- Needed: 300 a year, for the air-operated vent valve of a photoresist filter. The part closes the valve body, guides and seals the stem, and carries the actuator.
- Datum: the valve body's top face.
- Body: M10 x 1 thread, 7.5 mm deep. The outlet passage's top edge is 7.85 mm below the datum and must stay open. A rebate of 12.4 x 0.8 mm in the face holds a 10.5 x 1 O-ring.
- Actuator: M14 x 1 thread, 5.5 mm deep, with its underside 12 mm above the datum. A 2.5 mm lock nut sits under it.
- Stem: 4.9 mm. Its 1 mm O-ring lies on a 3.3 mm root, 2 mm below the datum when shut, and rises 1.2 mm. Stem and ring go in from the actuator's side.
- Resist, PGMEA and ethyl lactate at up to 8 bar.

The bonnet is a threaded bush with a seal face, so it is turned from hexagon bar. Resist wets it, hence 316L.

The 5 mm bore is reamed. It guides the stem with 0.05 mm a side and squeezes the 1 mm O-ring to 0.85 mm. The ring stands 5.3 mm across before it goes in, so the bore's upper end opens to 5.7 mm.

The lower thread ends 6 mm below the face, 1.85 mm clear of the outlet passage. The 16 mm hexagon covers the 12.4 mm rebate and presses the face seal. Resist can reach the M10 thread inside that seal.

The upper end stands 16 mm above the face. That puts 4 mm into the actuator and leaves 3 mm of thread below the lock nut, to back it off.

The weakest section is the lower thread's relief, 8.5 mm outside and 5 mm inside. At 8 bar the seal circle carries 0.8 x 121 = 97 N, which on 37 mm² is 2.6 MPa.

The model, in build123d:

```python
"""Bonnet."""

from math import radians, tan
from build123d import *

RELIEF = 2
JOINT = 14
VALVE_L = 18
BONNET = 10
BONNET_Z = VALVE_L / 2
BONNET_AF = 16
BONNET_HEX = 4.5
BONNET_IN = 6
STEM_D = 5
ACT_Z = 21
ACT_IN = 4
LEAD_IN = 0.6
CUT = Mode.SUBTRACT
UP = (Align.CENTER, Align.CENTER, Align.MIN)


def rod(d, z0, z1, mode=Mode.ADD):
    with Locations((0, 0, min(z0, z1))):
        Cylinder(d / 2, abs(z1 - z0), align=UP, mode=mode)


def cone(d0, z0, d1, z1, mode=Mode.ADD):
    with Locations((0, 0, z0)):
        Cone(d0 / 2, d1 / 2, z1 - z0, align=UP, mode=mode)


def hexagon(af, z0, z1):
    with BuildSketch(Plane.XY.offset(z0)) as section:
        RegularPolygon(af / 2, 6, major_radius=False)
    extrude(section.sketch, z1 - z0)


def rim(part, d, z):
    """The circular edge of that diameter and height."""
    return [e for e in part.edges().filter_by(GeomType.CIRCLE) if abs(2 * e.radius - d) < 1e-3 and abs(e.arc_center.Z - z) < 1e-3]


def threaded_end(length):
    """An M14 x 1 end that stands up from the current places."""
    rod(JOINT - 1.5, 0, RELIEF)
    rod(JOINT, RELIEF, length - 0.5)
    cone(JOINT, length - 0.5, JOINT - 1, length)


BONNET_END = ACT_Z + ACT_IN  # its open thread vents the room between the stem's liquid and air seals
STEM_MOUTH = STEM_D + 2 * LEAD_IN * tan(radians(30))


def stem_bore(top):
    Hole(STEM_D / 2)
    cone(STEM_D, top - LEAD_IN, STEM_MOUTH, top, CUT)


with BuildPart() as p:
    hexagon(BONNET_AF, 0, BONNET_HEX)
    with Locations((0, 0, BONNET_HEX)):
        threaded_end(BONNET_END - BONNET_Z - BONNET_HEX)
    rod(BONNET - 1.5, -RELIEF, 0)
    rod(BONNET, -BONNET_IN, -RELIEF)
    chamfer(rim(p, BONNET, -BONNET_IN), 0.5)
    stem_bore(BONNET_END - BONNET_Z)

result = p.part
```
